A small robot's chest turns 15° each way on its pelvis. Design the piece between them, which also holds the waist motor. Datum: the pivot axis and the top of the pelvis's thrust collar.

- Pivot post: 9 mm at the collar (14 mm across), 1 mm root fillet, tapering 6° a side to 9.9 mm high. A screw with a 9.4 mm flange closes it.
- Fixed toothed sector: centred on the robot's left, 21° to each side, 11 to 15.5 mm radius, top at 5.3 mm.
- Gear motor: shaft down, 18.5 mm to the left, 4 mm boss, two M1.6 screws 9 mm apart fore and aft. Its 8 mm pinion meshes with the sector.
- Chest shells: they meet you at four places, 8.3 mm to each side, 11.0 mm to front and back, 12.4 mm up. Their underside is at 9.8 mm, with a window of 22.4 × 22.8 mm round the axis, which runs on to 23.9 mm on the left, 12.6 mm wide, for the motor.

It needs end stops. A stalled motor gives 0.37 N m at the waist; a fall gives about 1.9 N m. 5,000 a year.

The bracket is an ABS moulding shaped as a box open at the bottom. It stands 9.7 mm high with 1.6 mm walls and covers the pinion and the sector's teeth.

The pivot bore follows the post's 6° taper with 0.2 mm of play and runs the full height. A fall of 1.9 N m then loads its ends with roughly 1,900/9.7 = 200 N each. A chamfer at the bottom clears the post's fillet, and the boss rests on the collar.

The motor stands on a 1.5 mm roof, thin enough for short M1.6 screws. Two ribs under the roof meet the ends of the sector at 16°, one degree past the range. The stalled motor presses on them with about 370/13 = 28 N.

Four lugs rise through the chest's window and take tapping screws from front and back. The box ends 6.2 mm to the right of the axis, so a ledge runs on to 12 mm to carry the two right-hand lugs. The wall under the ledge draws downward on both faces, and thins from 1.6 mm at the roof to 1.3 mm at its foot. Two slides in the mould form the screw holes.

The model, in CadQuery:

```python
"""Waist bracket. About the waist's axis, with heights from the floor: the top of the thrust collar is at Z = 193.9. The robot's left is +X and its front is -Y."""

import math

import cadquery as cq

WALL = 1.6
DRAFT = 1.0
FINE_DRAFT = 0.6  # posts, seats and bores
CORNER_R = WALL / 2  # inside corners
PILOT_D = 1.6  # for a 2 mm tapping screw
BOSS_D = 4.4
MODULE = 0.5
POST_D = 9  # at its root, which takes the chest's weight when the robot falls over
POST_TAPER = 6
POST_FILLET = 1
POST_PLAY = 0.2
POST_BOSS_D = 12.2
WAIST_BOTTOM = 193.9
WAIST_TOP = 203.6
WAIST_PLAN = ((-6.5, -11.3), (15, -11.3), (26, -5), (26, 5), (19, 11.3), (-6.5, 11.3))
WAIST_PLAN_R = 2  # all corners but the two at -X
WAIST_LEDGE_X = -12
WAIST_SCREW = (8.3, 206.3)
SECTOR_TEETH = 60  # of a whole wheel
WAIST_PINION_TEETH = 14
SECTOR_HALF = 21
WAIST_TURN = 15
WAIST_STOP = (10, 17, 2.8)  # from and to its radius, and its thickness
MICRO_BOSS = 4
MICRO_APART = 9
MICRO_PLATE = 1.5  # what its M1.6 screws pass through

WAIST_MOTOR_X = MODULE * (SECTOR_TEETH + WAIST_PINION_TEETH) / 2


def level(z):
    return cq.Workplane("XY", origin=(0, 0, z))


def turned(*profile):
    """A solid of revolution about the waist's axis, from (radius, height) points."""
    return cq.Workplane("XZ").polyline(profile).close().revolve(360, (0, 0), (0, 1))


under = WAIST_TOP - MICRO_PLATE
depth = under - WAIST_BOTTOM
screw_x, screw_z = WAIST_SCREW
back = WAIST_PLAN[-1][1] - 0.3

plan = cq.Sketch().polygon([*WAIST_PLAN, WAIST_PLAN[0]]).vertices("not <X").fillet(WAIST_PLAN_R)
bracket = level(WAIST_BOTTOM).placeSketch(plan).extrude(WAIST_TOP - WAIST_BOTTOM, taper=DRAFT)

# The ledge
wall_x = WAIST_PLAN[0][0] + 0.3
below_ledge = (
    level(WAIST_BOTTOM)
    .moveTo((WAIST_LEDGE_X + wall_x) / 2, 0)
    .rect(wall_x - WAIST_LEDGE_X, 26)
    .extrude(depth, taper=DRAFT)
)
ledge = (
    level(under)
    .moveTo(WAIST_LEDGE_X / 2, 0)
    .rect(-WAIST_LEDGE_X, 2 * back)
    .extrude(MICRO_PLATE)
    .edges("|Z")
    .fillet(1)
)
bracket = (
    bracket.cut(below_ledge)
    .union(ledge)
    .edges("|Y")
    .edges(cq.selectors.NearestToPointSelector((WAIST_PLAN[0][0], 0, under)))
    .fillet(CORNER_R)
)

# The hollow, with a fillet in every inside corner
hollow = (
    level(WAIST_BOTTOM)
    .polyline(WAIST_PLAN)
    .close()
    .offset2D(-(WALL + 1.5 * CORNER_R), "intersection")
    .offset2D(1.5 * CORNER_R)
    .extrude(depth, taper=DRAFT)
    .faces(">Z")
    .edges()
    .fillet(CORNER_R)
)
post_boss = turned(
    (0, WAIST_BOTTOM),
    (POST_BOSS_D / 2, WAIST_BOTTOM),
    (POST_BOSS_D / 2 + depth * math.tan(math.radians(FINE_DRAFT)), under),
    (0, under),
)
bracket = bracket.cut(hollow).union(post_boss)

# The stops
stop_from, stop_to, stop_thickness = WAIST_STOP
within_wall = (
    level(WAIST_BOTTOM)
    .polyline(WAIST_PLAN)
    .close()
    .offset2D(-WALL / 2, "intersection")
    .extrude(depth)
)
stop = (
    level(under)
    .moveTo((stop_from + stop_to) / 2, stop_thickness / 2)
    .rect(stop_to - stop_from, stop_thickness)
    .extrude(-depth, taper=FINE_DRAFT)
    .rotate((0, 0, 0), (0, 0, 1), SECTOR_HALF + WAIST_TURN + 1)
    .intersect(within_wall)
)  # meets the end of the sector, a degree past the range
bracket = bracket.union(stop).union(stop.mirror("XZ"))

# The screw bosses
screw_bosses = (
    level(WAIST_TOP)
    .rarray(2 * screw_x, 2 * back - 5.5, 2, 2)
    .rect(BOSS_D, 5.5)
    .extrude(screw_z + 2.4 - WAIST_TOP, taper=FINE_DRAFT)
)
pilots = (
    cq.Workplane("XZ")
    .pushPoints([(-screw_x, screw_z), (screw_x, screw_z)])
    .circle(PILOT_D / 2)
    .extrude(20, both=True)
)
bracket = bracket.union(screw_bosses).cut(pilots)

# The bore for the post
bore_r = (POST_D + POST_PLAY) / 2
bore_slope = math.tan(math.radians(POST_TAPER))
bore_chamfer = POST_FILLET - 0.1  # clears the post's fillet
bore = turned(
    (0, WAIST_BOTTOM),
    (bore_r + bore_chamfer, WAIST_BOTTOM),
    (bore_r - bore_chamfer * bore_slope, WAIST_BOTTOM + bore_chamfer),
    (bore_r - (WAIST_TOP - WAIST_BOTTOM) * bore_slope, WAIST_TOP),
    (0, WAIST_TOP),
)
bracket = bracket.cut(bore)

# Holes for the front of an N20 gear motor
motor_boss = level(under).moveTo(WAIST_MOTOR_X, 0).circle((MICRO_BOSS + 0.2) / 2).extrude(MICRO_PLATE)
motor_screws = (
    level(under)
    .pushPoints([(WAIST_MOTOR_X, -MICRO_APART / 2), (WAIST_MOTOR_X, MICRO_APART / 2)])
    .circle(1.8 / 2)
    .extrude(MICRO_PLATE)
)

result = bracket.cut(motor_boss).cut(motor_screws)
```
